Job: close the front of a vane actuator's chamber, carry one shaft bearing and centre the actuator on its block. z = 0 is the block's face, plus towards the chamber.

The block has a recess 32 mm in diameter and 3.2 deep, then a 22 mm through hole. On the other side, a rear housing clamps down at z 3; its skirt is 48 mm inside and its chamber mouth 34 mm. Three M4 bolts pass on a 43 mm circle at 30, 150 and 270°. Two 4 mm m6 dowels, fixed here at x ±13, hold a stopper inside the chamber.

The shaft runs in a 16 × 5 mm bearing whose inner side lies at z −0.2, with an O-ring 13 × 2 between bearing and chamber. A 12.4 mm cam hub reaches the bearing's inner ring from below. The chamber sees 0.6 MPa, with condensate, and the bearing up to 491 N. The bearing must slide out by hand. Quantity: 1,500 a year.

Bearing seat, seal recess and joint face have to run true to each other, so they are turned in one chucking from 6061, then anodised.

The 3 mm flange is clamped face to face between housing and block. Its 47.94 mm rim centres in the skirt, and a 31.94 mm spigot centres in the block. The bolts pass through slots open to the rim.

Only a narrow ring is free between the 34 mm chamber mouth and the bolts. A 35.5 × 1 mm O-ring fits there, in a groove from 35.25 to 37.75 mm in diameter. Up to the groove's outer edge, 0.6 MPa pushes with 0.6 × 1,119 = 671 N.

A 21 mm boss extends to z −7 for the bearing. The seat is 16.02 mm, a sliding fit. A 13.5 mm hole leaves a lip under the outer ring and clears the cam hub. The dowel holes are reamed 3.99 mm and 4 mm deep, for a light press, and remain blind so that no air escapes through them.

The model, in FreeCAD:

```python
"""Front housing. The flanged cover that closes the chamber. Origin: the middle of the face that stands on the block."""

import math
import FreeCAD as App
import Part
from FreeCAD import Vector

REAM_STOCK, REAM_RUN_OUT = 0.2, 0.6
LEAD = 0.3
LIGHT_PRESS = 0.01
SLIP = 0.06
PILOT_D = 32
PILOT_H = 3
BOLT_CIRCLE = 43
BOLT_ANGLES = (30, 150, 270)
BORE_D = 33
FLANGE_D, FLANGE_H, FLANGE_NOTCH_W = 48, 3, 4.3  # front housing: the three bolts pass its flange and clamp it to the rear half
BEARING_BOSS_D, BEARING_BOSS_H, SHAFT_HOLE_D = 21, 7, 13.5
RING_BORE, RING_CORD = 35.5, 1  # housing O-ring, in the joint's face
RING_GROOVE_W, RING_GROOVE_DEPTH = 1.25, 0.8
SEAL_ROOM_D = 16.6
SEAL_ROOM_H = 3.2
SEAL_MOUTH_D, SEAL_LEAD = 17.5, 1.2
BEARING_D = 16
BEARING_W = 5
SEAT_FIT = 0.02
END_FLOAT = 0.05
HUB_D = 19
DOWEL_D = 4
DOWEL_R = (BORE_D + HUB_D) / 4
DOWEL_ANGLES = (180, 0)
DOWEL_SEAT = 4

ORIGIN, AXIS_Z = Vector(0, 0, 0), Vector(0, 0, 1)


def polar(radius, angle):
    return radius * math.cos(math.radians(angle)), radius * math.sin(math.radians(angle))


DOWEL_SPOTS = [polar(DOWEL_R, angle) for angle in DOWEL_ANGLES]


def half_section(points):
    """The section of a turned piece, from (radius, z) points."""
    corners = [Vector(r, 0, z) for r, z in points]
    return Part.Face(Part.makePolygon(corners + corners[:1]))


def reamed_hole(d, depth, lead=LEAD):
    drill = round(d - REAM_STOCK, 1)
    bottom = -(depth + REAM_RUN_OUT)
    section = half_section([(0, 0), (d / 2 + lead, 0), (d / 2, -lead), (d / 2, -depth),
                            (drill / 2, -depth), (drill / 2, bottom), (0, bottom)])
    return section.revolve(ORIGIN, AXIS_Z, 360)


def bearing_pocket(wall_z, way):
    """Seal recess and bearing seat in an end wall of the chamber, as (radius, z) points from the wall inward."""
    seat, floor = BEARING_D + SEAT_FIT, SEAL_ROOM_H + BEARING_W + END_FLOAT
    steps = [(SEAL_MOUTH_D, 0), (SEAL_ROOM_D, SEAL_LEAD), (SEAL_ROOM_D, SEAL_ROOM_H + END_FLOAT), (seat, SEAL_ROOM_H + END_FLOAT + LEAD), (seat, floor), (SHAFT_HOLE_D, floor)]
    return [(d / 2, wall_z + way * depth) for d, depth in steps]


FRONT_OUTSIDE = [(BEARING_BOSS_D / 2 - LEAD, -BEARING_BOSS_H), (BEARING_BOSS_D / 2, LEAD - BEARING_BOSS_H), (BEARING_BOSS_D / 2, -PILOT_H),
                 ((PILOT_D - SLIP) / 2 - LEAD, -PILOT_H), ((PILOT_D - SLIP) / 2, LEAD - PILOT_H), ((PILOT_D - SLIP) / 2, 0),
                 ((FLANGE_D - SLIP) / 2 - LEAD, 0), ((FLANGE_D - SLIP) / 2, LEAD), ((FLANGE_D - SLIP) / 2, FLANGE_H - LEAD), ((FLANGE_D - SLIP) / 2 - LEAD, FLANGE_H)]

section = half_section([*FRONT_OUTSIDE, *bearing_pocket(FLANGE_H, -1), (SHAFT_HOLE_D / 2, -BEARING_BOSS_H)])
housing = section.revolve(ORIGIN, AXIS_Z, 360)

groove_base = Vector(0, 0, FLANGE_H - RING_GROOVE_DEPTH)
groove = Part.makeCylinder((RING_BORE + RING_CORD + RING_GROOVE_W) / 2, RING_GROOVE_DEPTH, groove_base)
groove = groove.cut(Part.makeCylinder((RING_BORE + RING_CORD - RING_GROOVE_W) / 2, RING_GROOVE_DEPTH, groove_base))
housing = housing.cut(groove)

# bolt notches, round at the bolt and open at the rim
inner, outer, half = BOLT_CIRCLE / 2, BOLT_CIRCLE / 2 + FLANGE_NOTCH_W, FLANGE_NOTCH_W / 2
arc = Part.Arc(Vector(inner, half, 0), Vector(inner - half, 0, 0), Vector(inner, -half, 0)).toShape()
sides = Part.makePolygon([Vector(inner, -half, 0), Vector(outer, -half, 0), Vector(outer, half, 0), Vector(inner, half, 0)])
notch = Part.Face(Part.Wire([arc, *sides.Edges])).extrude(Vector(0, 0, FLANGE_H))
for angle in BOLT_ANGLES:
    housing = housing.cut(notch.rotated(ORIGIN, AXIS_Z, angle))

dowel_hole = reamed_hole(DOWEL_D - LIGHT_PRESS, DOWEL_SEAT)
for x, y in DOWEL_SPOTS:
    housing = housing.cut(dowel_hole.translated(Vector(x, y, FLANGE_H)))

result = housing.removeSplitter()
Part.show(result)
```
